A track's front wheels are carried by a part that slides in the chassis's side beam, to tension the track and let it off. Sizes are from the wheel axle. The beam is open 72 x 52 mm inside, with 4 mm corner radii, and its mouth lies 128 mm behind. The 32 mm axle crosses at mid-height, with the wheel hubs 88 mm apart. A fixed 10 mm pin crosses the beam 178 mm behind and must end the travel at 45 mm in and 20 mm out. A stone pushes the axle back with 12.7 kN, and the tensioner holds against it on a lug below, 66 mm under the axle line and 4 to 64 mm behind it. The track's guide teeth pass at 70 mm radius. Mud gets in; 2,000 are needed a year.

The two forces don't line up, so the slide has to carry 12.7 kN x 66 mm = 838 N m into the beam. A 70 x 50 x 4 mm tube fits the beam with 1 mm of play on each side, enough for paint and some dirt. Its section of about 12,900 mm³ sees 65 MPa. I use S355, sawn to length, with the axle hole and slots milled in the side walls.

The tube runs 400 mm back from the axle. That keeps 252 mm inside the beam at full reach, where the turning moment becomes a pair of 3.3 kN forces. The nose is 30 mm, well inside the guide teeth.

The stop slot is 75 mm long: 65 mm of travel plus the 10 mm pin. It is only 13 mm wide and lies at mid-height, because the side walls carry the shear between those forces. An 11 mm slot is too narrow: it leaves 0.5 mm above and below the pin, but the slide, cocked in its 1 mm of play, shifts 0.6 mm there. The pin then takes the front force instead of the beam's mouth, and at 202 mm from the tube's end that is 4.1 kN. At 13 mm the slot leaves 1.5 mm, more than all the play on that side, so the slide bears on the beam and never on the pin.

The model, in CadQuery:

```python
"""Idler slide."""

import math
import cadquery as cq

AXIS_Z = 290  # sprockets and gearbox outputs
FRAME_Z = 235  # middle of beams, cross members and idlers
FIRST_WHEEL_Y, WHEEL_STEP, WHEEL_PAIRS = 260, 215, 4
WHEEL_D, IDLER_D = 150, 200
PITCH = 72
LINKS = 41
PATH_DEPTH = 14
LUG_H = 33
WALL = 4
TUBE_R = 8
BEAM_END_Y = 960
AXLE_HOLE_D = 32.25
SLIDE_W, SLIDE_H, SLIDE_BACK, SLIDE_NOSE = 70, 50, 400, 30
SLIDE_IN, SLIDE_OUT = 45, 20  # drawn right in, the idler gives 84 mm of slack
STOP_Y, SLOT_W = 910, 13  # the slot clears the pin by more than the slide's play; no wider, since the slide's side walls carry the shear of the tensioner's offset push
STOP_PIN = (10, 85, 2, 2, 1.5)  # ISO 8752: diameter, length, wall, taper, slit; its tapers stand outside the beam's walls
TEETH = 10
CORD_R = PITCH * TEETH / math.tau
WHEEL_Z = LUG_H + PATH_DEPTH + WHEEL_D / 2
WHEELS_Y = [FIRST_WHEEL_Y + k * WHEEL_STEP for k in range(WHEEL_PAIRS)]


def track_runs(idler_y):
    """The cord line, from the sprocket back and down: each wheel's y, z and radius, where its arc starts, its angle, and the straight after it."""
    road = WHEEL_D / 2 + PATH_DEPTH
    wheels = [(0, AXIS_Z, CORD_R), (WHEELS_Y[0], WHEEL_Z, road), (WHEELS_Y[-1], WHEEL_Z, road), (idler_y, FRAME_Z, IDLER_D / 2 + PATH_DEPTH)]
    straights = []
    for (y0, z0, r0), (y1, z1, r1) in zip(wheels, wheels[1:] + wheels[:1]):
        span = math.hypot(y1 - y0, z1 - z0)
        straights.append((math.atan2(z1 - z0, y1 - y0) - math.acos((r0 - r1) / span), math.sqrt(span**2 - (r0 - r1) ** 2)))
    return [(*wheel, start % math.tau, (end - start) % math.tau, length)
            for wheel, (start, _), (end, length) in zip(wheels, straights[-1:] + straights, straights)]


def taut_idler_y():
    y = BEAM_END_Y + IDLER_D / 2
    for _ in range(40):
        y += (PITCH * LINKS - sum(r * wrap + length for _, _, r, _, wrap, length in track_runs(y))) / 2
    return y


IDLER_Y = taut_idler_y()
SLOT_Y = STOP_Y - IDLER_Y + (SLIDE_IN - SLIDE_OUT) / 2
SLOT_L = SLIDE_IN + SLIDE_OUT + STOP_PIN[0]


def rounded_bar(width, height, radius):
    return (
        cq.Workplane("XZ", origin=(0, SLIDE_NOSE, 0))
        .rect(width, height)
        .extrude(SLIDE_NOSE + SLIDE_BACK)
        .edges("|Y")
        .fillet(radius)
    )


tube = rounded_bar(SLIDE_W, SLIDE_H, TUBE_R).cut(
    rounded_bar(SLIDE_W - 2 * WALL, SLIDE_H - 2 * WALL, TUBE_R - WALL)
)
axle_hole = cq.Workplane("YZ").circle(AXLE_HOLE_D / 2).extrude(SLIDE_W, both=True)
stop_slot = (
    cq.Workplane("YZ")
    .pushPoints([(SLOT_Y, 0)])
    .slot2D(SLOT_L, SLOT_W)
    .extrude(SLIDE_W, both=True)
)

result = tube.cut(axle_hole).cut(stop_slot)
```
